- Joins a thin steel rotor cup to the motor's shaft and centres it. One per motor, 20,000 a year.
- Datum: rear face of the rear bearing's inner ring, z rearward.
- That ring is 4.3 mm across; the bearing's fixed shield starts at 4.5 mm. The hub bears on the ring.
- A fixed tube, 8.66 mm outside, surrounds the bearing and ends at z 0.2.
- Shaft: 3.003 mm, ends at z 3.0.
- Cup back: z 2.2 to 3.0, with a 5.5 mm hole (0 to -0.02) countersunk 0.3 mm at the rear. Nothing may stand out beyond z 3.0.
- Fixed insulation leaves a 9.5 mm opening round the hub.
- Torque 19 mN m, axial load 3 N, up to 8,400 rpm; the joint must not loosen.

The cup's back is only 0.8 mm thick, too short to hold square on the shaft by itself. The hub grips the shaft over about 2.6 mm, between the chamfers. Its bore is 2.98 mm, 0.023 mm tight.

It is turned from mild steel S235, which is soft enough to rivet. The 5.51 mm spigot presses into the cup's hole, at least 0.01 mm tight, and so centres the cup first. Its lip is then rolled into the 0.3 mm countersink and ends flush. The program draws the lip as rolled, 6.11 mm across, which would not pass the hole. So the spigot is turned straight, 5.51 mm to its end, with a rim 0.4 mm wide left standing 0.13 mm beyond z 3.0: the 0.8 mm³ that fills the countersink.

The body is 7 mm across, which gives the cup a seat 0.75 mm wide all round and stays 1.25 mm inside the insulation's opening.

At the front a nose 4.2 mm across touches the inner ring only. It is 0.6 mm high, so the wider body passes 0.4 mm behind the fixed tube. Chamfers of 0.15 mm ease the bore's front edge and the body's.

The part in FreeCAD (millimetres):

```python
"""Rotor hub. Pressed on the shaft, and riveted flush into the cup; its nose lies at z = 0.

Drawn as riveted: the spigot is turned straight, and its lip is rolled out in the cup.
"""

import FreeCAD as App
import Part
from FreeCAD import Vector

MOTOR_L = 10.8  # mounting face to the back of the cup
SHAFT_D = 3
BEARING_W = 3
TUBE_END = 8
SEAT_CHAMFER = 0.2
REAR_BEARING_Z = TUBE_END - SEAT_CHAMFER - BEARING_W
CUP_T = 0.8  # its back, faced down to leave the winding room
CUP_HOLE_D = 5.5
RIVET_SINK = 0.3
HUB_Z = REAR_BEARING_Z + BEARING_W
HUB_H = MOTOR_L - HUB_Z
HUB_BORE = SHAFT_D - 0.02  # reamed, press fit
HUB_NOSE_D = 4.2  # bears on the inner ring only
HUB_NOSE_H = 0.6
HUB_D = 7
HUB_SPIGOT_D = CUP_HOLE_D + 0.01  # pressed in, which centres the cup before the rivet is rolled
HUB_CHAMFER = 0.15

seat = HUB_H - CUP_T
profile = Part.makePolygon([
    Vector(HUB_BORE / 2 + HUB_CHAMFER, 0, 0),
    Vector(HUB_NOSE_D / 2, 0, 0),
    Vector(HUB_NOSE_D / 2, 0, HUB_NOSE_H),
    Vector(HUB_D / 2 - HUB_CHAMFER, 0, HUB_NOSE_H),
    Vector(HUB_D / 2, 0, HUB_NOSE_H + HUB_CHAMFER),
    Vector(HUB_D / 2, 0, seat),
    Vector(HUB_SPIGOT_D / 2, 0, seat),
    Vector(HUB_SPIGOT_D / 2, 0, HUB_H - RIVET_SINK),
    Vector(HUB_SPIGOT_D / 2 + RIVET_SINK, 0, HUB_H),
    Vector(HUB_BORE / 2, 0, HUB_H),
    Vector(HUB_BORE / 2, 0, HUB_CHAMFER),
    Vector(HUB_BORE / 2 + HUB_CHAMFER, 0, 0),
])
hub = Part.Face(profile).revolve(Vector(0, 0, 0), Vector(0, 0, 1), 360)

result = hub
Part.show(result)
```
